Inside a robot's shoulder joint, a hollow shaft links the motor to a strain wave gear while the wiring runs through its middle. Distances are from the shaft's seat in the gear's wave generator.
- Wave generator: a Ø58 bore 15.7 deep, with four M4 x 12 screws on Ø51 through a 5.5 web.
- Lip seal for Ø58 at 48.7 to 56.7, pushed on over a thimble once the shaft is in.
- Ball bearings, bore 60, at 59.7 to 69.7 and 139.7 to 149.7. The first is already in the housing when the shaft slides in, gear end first.
- Magnet rotor, bore 72, at 76.2 to 130.2, glued.
- Brake disc with a 52.1 square hole, its corners rounded to Ø59.4, at 171.6 to 174.6.
- Encoder ring, bore 50, at 177.7 to 184.7, with an M2.5 set screw.
- A Ø42 cable tube turns inside.
- Up to 3600 rpm; 7.5 N·m from the motor, 8 from the brake; up to 420 N along the shaft, either way, from the gear; 1000 a year.

The torque is small: the brake's 8 N·m puts 8 / (4 × 0.0255) = 78 N on each gear screw. The gear's pull puts 420 / 4 = 105 N along each, which is little for an M4 too. The neighbours' bores set the sizes. The seal needs a hard track and the bearings need ground seats, so I turn the shaft from 42CrMo4, harden it and grind it.

A Ø44 bore leaves 1 mm round the cable tube and a 7 mm wall at the nose for the M4 threads. The nose and seal track are Ø58, 2 under the bearing seats, so the first bearing passes over the track without touching it.

A Ø75 collar stops the rotor. Ø64 shoulders locate the bearings' inner rings. No wheel can grind a seat into a sharp corner, and the rings' own corners are only 0.3, so a larger fillet would hold them off the shoulders. Each bearing seat therefore has a relief groove 2 wide and 0.2 deep beside its shoulder, which leaves 8 of the ring's 10 width on the ground seat. Behind the second bearing the shaft drops to Ø59, and four flats make the 52 square for the brake. The last seat is Ø50, with a flat 0.5 deep so that the set screw's burr cannot lock the encoder ring.

CAD program (CadQuery, mm):

```python
"""Shoulder motor shaft. Its seat in the wave generator, from which the brief measures, lies at z = -96.7; z rises toward the encoder ring."""

import math
import cadquery as cq

SLIP = 0.02
CLOSE = 0.005
JOURNAL_GRIP = 0.005
GROOVE_W, GROOVE_DEPTH = 2, 0.2  # beside a bearing's shoulder, where the grinding wheel runs out
PITCH = {2: 0.4, 2.5: 0.45, 3: 0.5, 4: 0.7, 5: 0.8, 6: 1, 8: 1, 12: 1, 20: 1.5}  # fine from M8
CAM_SCREWS = 4


class RING:
    """The encoder ring's height, and the depth and angle of the flat for its set screw."""

    h, flat, angle = 7, 0.5, 225


class SHOULDER:
    """The shoulder joint; the levels of its stack follow from the sizes of its parts."""

    gear_seat, gear_l, bulkhead_t = -48, 53, 21
    cam_web, cam_circle, cam_screw = 5.5, 25.5, (4, 12)
    seal, front_seal, bearing_r, bearing_w = (58, 75, 8), (65, 80, 6), (30, 39), 10
    stack_l, winding_l, lead_room, rotor_bore = 50, 6.5, 8, 36
    shaft_bore, square, plate_t, brake_l = 22, 52, 11, 23

    spline_face = gear_seat - gear_l
    bulkhead = gear_seat + bulkhead_t
    bearing_seat = bulkhead - bearing_w
    stack = bulkhead + 2 + winding_l
    stack_end = stack + stack_l
    sleeve_end = stack_end + winding_l + lead_room
    plate_pilot = sleeve_end - 3
    brake = sleeve_end + plate_t
    disc = brake + brake_l - 5.1
    motor_ring = brake + brake_l + 1
    motor_ring_bore = square / 2 - 1
    flange_floor = spline_face - front_seal[2] - 0.5
    cam_nose = flange_floor + 1
    cam_screw_seat = cam_nose + cam_screw[0] + 0.3
    shaft_nose = cam_screw_seat + cam_web


def chamfered(points):
    """Corners (r, z); a third number breaks that corner."""
    out = []
    for k, (r, z, *size) in enumerate(points):
        if not size:
            out.append((r, z))
            continue
        for other in (points[k - 1], points[(k + 1) % len(points)]):
            f = size[0] / math.dist((r, z), other[:2])
            out.append((r + f * (other[0] - r), z + f * (other[1] - z)))
    return out


def thread_depths(d, engaged):
    """Depth of the thread and of its core hole, for a screw that goes in so far."""
    return round(engaged + 2 * PITCH[d], 1), round(engaged + 5 * PITCH[d], 1)


def tap(body, places, d, engaged):
    thread, core = thread_depths(d, engaged)
    body = body.cut(places.circle(d / 2).extrude(thread))
    return body.cut(places.circle((d - PITCH[d]) / 2).extrude(core))


def shaft_profile(j):
    """From the nose in the wave generator to the encoder's seat. The seal runs on the nose's diameter, 2 under the bearing's seat, so the bearing passes clear of its track."""
    journal, relief, collar_r, rotor = j.bearing_r[0] + JOURNAL_GRIP, j.bearing_r[0] - 0.5, j.rotor_bore + 1.5, j.rotor_bore - SLIP
    abutment, nose, ring, groove = min(j.bearing_r[0] + 2, rotor - 0.3), j.seal[0] / 2 - CLOSE, j.motor_ring_bore - CLOSE, journal - GROOVE_DEPTH
    return [(nose, j.shaft_nose, 0.3), (nose, j.bearing_seat - 2), (journal, j.bearing_seat), (journal, j.bulkhead - GROOVE_W), (groove, j.bulkhead - GROOVE_W), (groove, j.bulkhead), (abutment, j.bulkhead), (abutment, j.bulkhead + 1.5),
            (collar_r, j.bulkhead + 1.5), (collar_r, j.stack - 2), (rotor, j.stack - 2), (rotor, j.plate_pilot - 2.5), (abutment, j.plate_pilot - 1.5), (abutment, j.plate_pilot),
            (groove, j.plate_pilot), (groove, j.plate_pilot + GROOVE_W), (journal, j.plate_pilot + GROOVE_W), (journal, j.plate_pilot + j.bearing_w), (relief, j.plate_pilot + j.bearing_w + 1.5), (relief, j.motor_ring),
            (ring, j.motor_ring), (ring, j.motor_ring + RING.h, 0.3)]


def cam_screws(j, z):
    return cq.Workplane("XY", origin=(0, 0, z)).polarArray(j.cam_circle, 0, 360, CAM_SCREWS)


def ring_flat(bore, foot):
    """Cuts the flat for an encoder ring's set screw."""
    return (
        cq.Workplane("XY")
        .box(2, bore, RING.h, centered=(False, True, False))
        .translate((bore - RING.flat, 0, foot))
        .rotate((0, 0, 0), (0, 0, 1), RING.angle)
    )


def make_motor_shaft(j):
    outside = shaft_profile(j)
    points = chamfered([(j.shaft_bore, outside[0][1]), *outside, (j.shaft_bore, outside[-1][1])])
    shaft = cq.Workplane("XZ").polyline(points).close().revolve(360, (0, 0, 0), (0, 1, 0))

    # square for the brake disc
    foot, height = j.disc - 1, j.motor_ring - j.disc + 2
    square = cq.Workplane("XY", origin=(0, 0, foot)).rect(j.square, j.square).extrude(height)
    shaft = shaft.cut(cq.Workplane("XY", origin=(0, 0, foot)).circle(j.bearing_r[0]).extrude(height).cut(square))

    shaft = shaft.cut(ring_flat(j.motor_ring_bore, j.motor_ring))
    return tap(shaft, cam_screws(j, j.shaft_nose), j.cam_screw[0], j.cam_screw[1] - j.cam_web)


result = make_motor_shaft(SHOULDER)
```
